A roof overhangs its legs, and a diagonal at each leg must prop the eave. It runs from the upright outer face of a 45 mm wide leg to the upright inner face of a 50 mm high eave beam, 609.5 mm further out, with its centre line 382 mm higher there than at the leg. It carries about 120 N of eave and folding wing, and also the lower pivot of the wing's gas spring, an 8 mm sleeve crossing its centre line 170 mm up the slope from the leg, which pushes with 40 N, and with about 80 N when it is locked and holds the open wing. Weather-exposed; 160 a year.

The slope is 32.1° and the length along the centre line is 719 mm. The eave's 120 N becomes 120/sin 32.1° = 226 N along the brace, about 1 MPa in a 30 × 30 × 2 mm tube. The locked spring's 80 N, even if it stood square to the tube, would bend it with 80 × 170 × 549/719 = 10,400 N mm, which is 5.5 MPa on a section modulus of 1,890 mm³. Both are little for this tube, even where the welds soften it. Joint size matters more than strength. Cut upright, the tube's end is 35 mm high, which leaves room for a weld above and below on the 50 mm eave, and at 30 mm wide it also sits within the 45 mm leg.

Aluminium 6063-T6 keeps the overhang light and welds to the roof's other tubes. The saw cuts both ends at the same angle, so they are parallel.

One 8.2 mm hole goes through both side walls at 170 mm for the spring's sleeve. It lies on the centre line, where it weakens the tube least.

The model, in CadQuery:

```python
"""Side brace. It lies along Z, its centre line running from the leg at z = 0 to the eave; +X is its upper side."""

from math import atan2, dist, tan
import cadquery as cq

ALU_30 = (30, 30, 2, 2.5)
SLEEVE_HOLE = {6: 8.2, 8: 10.2}
ROOF_POST_X = 528
EAVE_X = 1190
TIE_Z = 3020
BRACE_Z = 2660
SIDE_BRACE = ((ROOF_POST_X + 22.5, BRACE_Z), (EAVE_X - 30, TIE_Z + 22))
STAY_ROOT_S = 170


def slope_of(a, b):
    return atan2(b[1] - a[1], b[0] - a[0])


def rounded_bar(deep, wide, r, length):
    return cq.Workplane("XY").rect(deep, wide).extrude(length).edges("|Z").fillet(r)


def tube(section, length, slope):
    """A length of hollow section along Z, its depth along X, both ends sawn at the same slope."""
    deep, wide, wall, r = section
    stock_length = length + 4 * deep
    stock = (
        rounded_bar(deep, wide, r, stock_length)
        .cut(rounded_bar(deep - 2 * wall, wide - 2 * wall, r - wall, stock_length))
        .translate((0, 0, -2 * deep))
    )
    rise = deep * tan(slope)
    sawn = (
        cq.Workplane("XZ")
        .polyline([(-deep, -rise), (deep, rise), (deep, length + rise), (-deep, length - rise)])
        .close()
        .extrude(wide, both=True)
    )
    return stock.intersect(sawn)


def make_side_brace():
    sleeve_hole = (
        cq.Workplane("XZ")
        .center(0, STAY_ROOT_S)
        .circle(SLEEVE_HOLE[6] / 2)
        .extrude(60, both=True)
    )
    return tube(ALU_30, dist(*SIDE_BRACE), slope_of(*SIDE_BRACE)).cut(sleeve_hole)


result = make_side_brace()
```
